- Clamps two split rubber seals round the leads that enter a drone's electronics box.
- Datum: y aft from the frame's centre, z up from the lower deck.
- Seals: 6 mm thick in pockets 5.4 mm deep. One is 90.5 × 17.5 mm, centred at y 107, z 14.4; the other 58.5 × 12.5 mm, at y 184.5, z 41.
- Plugs 21 × 10.4 mm pass through the first opening before the seals go in. Through the second run ten leads of up to 3 mm, y 162 to 207.
- Tapping screws, 2.9 mm, at y/z: 58/14.4, 96/27.5, 130/27.5, 156/14.4, 151.5/41, 196/30.5.
- Room: 52 mm between the decks, 12 mm outward.
- Pesticide mist and hosing; 400 a year.

To seal, the plate has to press the rubber 0.6 mm into its pockets all round. Its windows are therefore smaller than the seals by 2.75 mm on every side: 85 × 12 mm and 53 × 7 mm. The larger one still lets a 10.4 mm high plug through.

There are no screws under the long window, so the strip there, 6.4 mm wide, spans 98 mm between the end screws. That is why I take 3 mm sheet rather than something thinner.

The outline is two overlapping rectangles, one round each seal, with 3 mm corners. It stays between z = 2 and 48, clear of both decks. One plate serves both seals.

It is flat, with plain 3.2 mm holes, so the laser finishes it in one pass.

The part in CadQuery (millimetres):

```python
"""Entry plate."""

import cadquery as cq

ARM_Z = 455
DECK_T = 2
DECK_GAP = 52
FLOOR_Z = ARM_Z - DECK_GAP / 2
BELLY_Z = FLOOR_Z - DECK_T
SIGNAL_Z = 470
PDB_SIZE = (108, 192, 3.2)
PLUG_SIZES = {"Arm": (27, 15, 12, 21, 10.4), "Pump": (17, 9, 7, 10.4, 5.4)}  # length of the socket, of the plug's grip and of its nose; width, height
STANDOFF_L = 8
BOARD_Z = BELLY_Z + STANDOFF_L
POWER_Z = BOARD_Z + PDB_SIZE[2] + PLUG_SIZES["Arm"][4] / 2
GLANDS = {"Power seal": (64.5, 149.5, POWER_Z, 12), "Signal seal": (158, 211, SIGNAL_Z, 7)}  # the window: from y, to y, z, height
GLAND_R = 2
ENTRY_T, ENTRY_FIELDS = 3, ((54, 160, 431, 461), (147, 217, 455, 477))  # the plate: from y, to y, from z, to z
ENTRY_SCREWS = [(58, POWER_Z), (96, 456.5), (130, 456.5), (156, POWER_Z), (151.5, SIGNAL_Z), (196, 459.5)]
ENTRY_HOLE = 3.2


def entry_outline():
    """x runs aft and y up from the lower deck, as in all sketches of the glands."""
    outline = cq.Workplane("XY")
    for front, rear, low, high in ENTRY_FIELDS:
        outline = outline.union(
            cq.Workplane("XY")
            .center((front + rear) / 2, (low + high) / 2 - FLOOR_Z)
            .rect(rear - front, high - low)
            .extrude(ENTRY_T)
        )
    return outline.edges("|Z").fillet(3)


def gland_windows():
    windows = cq.Workplane("XY")
    for front, rear, z, high in GLANDS.values():
        windows = windows.union(
            cq.Workplane("XY")
            .center((front + rear) / 2, z - FLOOR_Z)
            .rect(rear - front, high)
            .extrude(ENTRY_T)
            .edges("|Z")
            .fillet(GLAND_R)
        )
    return windows


screw_holes = (
    cq.Workplane("XY")
    .pushPoints([(y, z - FLOOR_Z) for y, z in ENTRY_SCREWS])
    .circle(ENTRY_HOLE / 2)
    .extrude(ENTRY_T)
)

plate = entry_outline().cut(gland_windows()).cut(screw_holes)

result = plate
```
